An arm's fold pin needs a bearing in each cheek of its fork; 800 a year. Measure y along the pin from the hinge's middle. The aluminium cheek runs from y = 10 to 23 and is bored 14 mm. The hardened pin is 6 mm across, ends at y = 22 and is tapped M4. Inside the cheek's bore sits a stack of disc springs, 12.5 mm outside and 6.2 mm inside, whose outer end is at y = 12.67. An M4 button-head screw, head 7.6 mm across, goes into the pin and must squeeze the springs to 2.6 kN through this part, which therefore has to slide in the cheek. In flight the pin also presses sideways with up to 0.76 kN. The arm folds through 90° by hand, outdoors, with some grit about.

It slides in aluminium and bears on hardened steel, so free-cutting brass suits it, turned and parted off from bar. The outside is 13.97 mm for the 14 mm bore, and the hole is 6.03 mm for the pin.

At 12.5 mm long it has 10.3 mm in the cheek and stands 2.2 mm proud. The pin reaches 9.3 mm into it, so the side load gives 760 / (6 × 9.3) = 14 MPa.

An 8 mm counterbore, 1.5 mm deep, takes the screw's head. Its floor lies 1.7 mm beyond the pin's end. The screw therefore pulls on the springs and can't bottom on the pin. The head's ring carries 2,600 N on about 17 mm², or 155 MPa, which calls for half-hard bar. Small chamfers at both ends let the bush enter the bore.

The model, in CadQuery:

```python
"""Hinge bush."""

import cadquery as cq

PIN_D = 6
PIN_PLAY = 0.03
BUSH_D, BUSH_L, BUSH_SINK_D, BUSH_SINK = 14, 12.5, 8, 1.5


def bush_section():
    """(r, z) of the hinge bush's outside, from the springs to its outer face. It slides in the fork."""
    r = (BUSH_D - PIN_PLAY) / 2
    return [(r - 0.5, 0), (r, 0.5), (r, BUSH_L - 0.3), (r - 0.3, BUSH_L)]


bush = (
    cq.Workplane("XZ")
    .polyline([(0, 0), *bush_section(), (0, BUSH_L)])
    .close()
    .revolve(360, (0, 0), (0, 1))
)
bush = (
    bush.faces(">Z")
    .workplane(origin=(0, 0, BUSH_L))
    .cboreHole(PIN_D + PIN_PLAY, BUSH_SINK_D, BUSH_SINK)
)

result = bush
```
